- Closes one end of a magnet rotor: it keeps the stack of core sheets together and stops the magnets along the axis.
- Shaft seat: knurled, 32.06 mm over the knurl.
- Core: 60 mm across. The magnets on it lie between 60 and 76 mm and stop 0.35 mm short of the core's end.
- A glass bandage is wound over the magnets at 76 mm, and its edge needs a firm base beyond them.
- The plate must not short-circuit the magnets' field.
- The stator's bore round the rotor is 78 mm.
- Speed 2,000 rpm; up to about 120 °C.
- Two in each motor, 3,000 a year.

A steel plate across the magnets' ends would lead their field past the stator, so the plate is aluminium 6061. At 3,000 a year it is turned from bar and tumbled to take off the burrs.

It is a plain disc, 76 mm across, the same as the magnets. The bandage therefore runs on level, and its edges lie on metal and not on brittle magnet ends.

The thickness is 4 mm. That gives the bandage's edge a base 4 mm wide, and leaves 3 mm of bore between the chamfers to grip the shaft. So short a bore can't set a 76 mm disc square: the end of the core does, and the plate must be pressed flat against it. The bore is 32 mm, which the knurl exceeds by 0.06 mm: the plate is pressed on and needs no screw or ring.

Both edges of the bore have a 0.5 mm chamfer, so the plate starts straight whichever way round it is put. The outer edges stay sharp, since the bandage ends there.

CAD program (build123d, mm):

```python
"""Rotor end plate."""

import math
from build123d import *

EDGE = 0.5  # chamfer of turned edges
MAGNET_T = 8
CORE_D = 60
CORE_BORE = 32
ROTOR_D = CORE_D + 2 * MAGNET_T
END_PLATE_T = 4


def blend(before, corner, after):
    """Start, middle and end of the arc that rounds a corner (u, v, radius)."""
    tip, radius = Vector(*corner[:2]), corner[2]
    a, b = (Vector(*before[:2]) - tip).normalized(), (Vector(*after[:2]) - tip).normalized()
    half = math.acos(a.dot(b)) / 2
    return tip + a * (radius / math.tan(half)), tip + (a + b).normalized() * (radius / math.sin(half) - radius), tip + b * (radius / math.tan(half))


def outline(corners, plane=Plane.XY):
    """A face through the corners; a third number rounds that corner."""
    turns = [blend(corners[k - 1], c, corners[(k + 1) % len(corners)]) if len(c) > 2 else (Vector(*c),) for k, c in enumerate(corners)]
    edges = []
    for turn, following in zip(turns, turns[1:] + turns[:1]):
        if len(turn) > 1:
            edges.append(Edge.make_three_point_arc(*turn))
        if (following[0] - turn[-1]).length > 1e-6:
            edges.append(Edge.make_line(turn[-1], following[0]))
    face = Face(Wire(edges))
    return plane.location * (face if face.normal_at().Z > 0 else -face)


def section(corners):
    """Half a section through the axis, from (radius, z) corners."""
    return outline(corners, Plane.XZ)


def band(inner, outer, z0, z1):
    """The section of a plain ring, from its diameters."""
    return section([(inner / 2, z0), (outer / 2, z0), (outer / 2, z1), (inner / 2, z1)])


with BuildPart() as plate:
    revolve(band(CORE_BORE, ROTOR_D, 0, END_PLATE_T), Axis.Z)
    chamfer(plate.edges().filter_by(GeomType.CIRCLE).group_by(SortBy.RADIUS)[0], EDGE)

result = plate.part
```
